To find the zero of a robot axis, a technician screws a hand gauge to one link and lets its 3 mm probe feel for a notch in the next; this guide stays in the link and gives the gauge its seat, at five joints per arm, so 15,000 a year. Taking the link's machined face as datum, at least 14 mm across but ringed at the wrist by a cover's sleeve of 13.2 mm bore, the guide fits an M8 × 0.75 thread through an aluminium wall 7 to 10.5 mm thick, with 4.5 mm free behind the thinnest, and offers the gauge an M8 × 0.75 male thread up to 6 mm long with a square stop below it. It sees hand torque only, indoors, but the gauge goes on and off for years and must always stop at the same height.

The height of the gauge must repeat, so a solid collar sets it: 12 mm across and 2 mm thick, with one face on the link and the other under the gauge. In the wrist cover's sleeve it has 0.6 mm to spare all round. The threads only pull.

Each side has an M8 × 0.75 stud, 8 mm long into the link and 6 mm toward the gauge. Both have a 6.8 mm relief at the collar, so they screw home against it. In the thinnest wall the stud stands 1 mm through, well within the free 4.5 mm.

The probe's way is reamed to 3 mm over 12 mm of the guide's 16; the key's socket takes the rest. The guide is screwed in by a 4 mm hexagon socket, 2.5 mm deep, in the end of the nose. It needs no flats on the collar and leaves 1.1 mm of metal outside its corners. Stainless 303, turned from bar, stands repeated use without a coating that would wear off the threads.

CAD program (CadQuery, mm):

```python
"""Mastering cartridge."""

import math
import cadquery as cq

POINT = 140  # of a carbide drill
PITCH = {8: 0.75}
GAUGE_THREAD, GAUGE_RELIEF, GAUGE_HEAD, GAUGE_WAY = (8, 8), (6.8, 1.5), (12, 8), 3  # diameter and length of each; the way for the probe
GAUGE_COLLAR, GAUGE_KEY = 2, (4, 2.5)  # its height; the hexagon socket by which the cartridge is screwed in: across flats, depth


def spun(outline):
    """Turns a closed outline of (diameter, z) about z."""
    points = [(d / 2, z) for d, z in outline]
    return cq.Workplane("XZ").polyline(points).close().revolve(360, (0, 0), (0, 1))


def stud(thread, relief):
    """The outline of a thread below z = 0, with its relief under the shoulder."""
    (d, length), (root, width) = thread, relief
    return [(0, -length), (d - 1.5 * PITCH[d], -length), (d, 0.75 * PITCH[d] - length), (d, -width), (root, -width), (root, 0)]


GAUGE_NOSE = (GAUGE_THREAD[0], GAUGE_HEAD[1] - GAUGE_COLLAR)


def gauge_outline(foot, nose):
    """A collar between two threaded studs."""
    return [*foot, (GAUGE_HEAD[0], 0), (GAUGE_HEAD[0], GAUGE_COLLAR), *((d, GAUGE_COLLAR - z) for d, z in nose[::-1])]


# hexagon socket: drilled 1 mm deeper than the key
flats, key_depth = GAUGE_KEY
top = GAUGE_HEAD[1]
drill_end = top - key_depth - 1
drill_tip = drill_end - flats / 2 / math.tan(math.radians(POINT / 2))
socket_drill = spun([(0, top + 0.5), (flats, top + 0.5), (flats, drill_end), (0, drill_tip)])

result = (
    spun(gauge_outline(stud(GAUGE_THREAD, GAUGE_RELIEF), stud(GAUGE_NOSE, GAUGE_RELIEF)))
    .cut(socket_drill)
    # way for the probe
    .faces(">Z").workplane(origin=(0, 0, 0))
    .hole(GAUGE_WAY)
    # hexagon
    .faces(">Z").workplane(origin=(0, 0, 0))
    .polygon(6, flats / math.cos(math.radians(30)))
    .cutBlind(-key_depth)
)
```
